Two of a small drone's four rotors turn clockwise, seen from above, and each carries two separate swinging blades. We need 200,000 of these blades a year.

- Each blade pivots on an upright screw 4.8 mm from the motor shaft. The screw's shoulder is 2.4 mm across; its head sits 3.4 mm above the motor's top face.
- The blade must swing freely, so that spin straightens it and it can be laid back along the arm.
- Full throttle is 7,200 rpm, with 0.38 N of lift per blade.
- The nearest fixed part of the body is 79 mm from the shaft axis. The arm's top lies 6.7 mm or more below the motor's top face.
- It hits grass, walls and fingers, and should survive most of it. Owners replace it themselves.

Knocks decide the material: PA6 bends where a stiffer plastic would crack. A two-plate mould gated at the hub forms the twisted blade.

The blade reaches 67 mm from its pivot. That puts the tip 71.8 mm from the shaft, about 7 mm short of the nearest body part. Pitch falls from about 20° at 20 mm to 8° at the tip, where the air comes faster. The blade is widest near 29 mm, at 17.5 mm in plan, and thins from 1.5 mm at the root to 0.8 mm. Its edges keep a 0.5 mm land, which the mould can fill.

The hub is 5.2 mm across and 3.2 mm high, leaving 0.2 mm of play under the screw's head; the 2.6 mm bore turns freely on the shoulder. At 7,200 rpm a blade of about 0.97 g, centred some 35 mm from the shaft, pulls 19 N. The hub's two walls offer 8.3 mm², so they see about 2.3 MPa. The lowest edge hangs 3 mm below the motor's top face, clear of the arm.

The part in CadQuery (millimetres):

```python
"""Propeller blade CW."""

import cadquery as cq

HUB_D = 5.2
HUB_H = 3.2
SHOULDER_D = 2.4
BLADE_ROWS = [(1.4, 1.8, 2.0, -1.8, 1.5, 1.5), (5.5, 4.2, 3.4, -4.4, 1.3, 1.3), (11.5, 6.1, 4.6, -7.5, 0.3, 1.25), (20, 6.9, 4.4, -10.0, -1.9, 1.15), (29, 6.6, 3.4, -10.9, -2.6, 1.1),
              (38, 6.0, 2.2, -10.4, -2.7, 1.0), (47, 5.1, 1.0, -9.2, -2.6, 0.95), (55, 4.2, 0.0, -7.6, -2.5, 0.9), (62, 3.2, -0.9, -5.8, -2.4, 0.85), (67, 2.0, -1.6, -3.6, -2.4, 0.8)]
BLADE_LAND = 0.5


def blade_section(row):
    """Leading edge, trailing edge, middle of the camber line and the normal of one blade section."""
    s, y0, z0, y1, z1, _ = row
    lead, trail = cq.Vector(s, y0, z0), cq.Vector(s, y1, z1)
    chord = lead - trail
    up = cq.Vector(0, -chord.z, chord.y).normalized()
    return lead, trail, lead - chord * 0.42 + up * (chord.Length * 0.035), up


def blade_loft():
    wires = []
    land = cq.Vector(0, 0, BLADE_LAND / 2)
    for row in BLADE_ROWS:
        lead, trail, mid, up = blade_section(row)
        bulge = up * (row[5] / 2)
        upper = cq.Edge.makeSpline([lead + land, mid + bulge, trail + land], parameters=[0, 0.42, 1])
        lower = cq.Edge.makeSpline([trail - land, mid - bulge, lead - land], parameters=[0, 0.58, 1])
        wires.append(cq.Wire.assembleEdges([
            upper,
            cq.Edge.makeLine(trail + land, trail - land),
            lower,
            cq.Edge.makeLine(lead - land, lead + land),
        ]))
    return cq.Solid.makeLoft(wires)


def make_blade_ccw():
    bore = cq.Workplane("XY", origin=(0, 0, -1)).circle((SHOULDER_D + 0.2) / 2).extrude(HUB_H + 2)
    return (
        cq.Workplane("XY")
        .circle(HUB_D / 2)
        .extrude(HUB_H)
        .union(cq.Workplane(obj=blade_loft()))
        .cut(bore)
    )


result = make_blade_ccw().mirror("XZ")
```
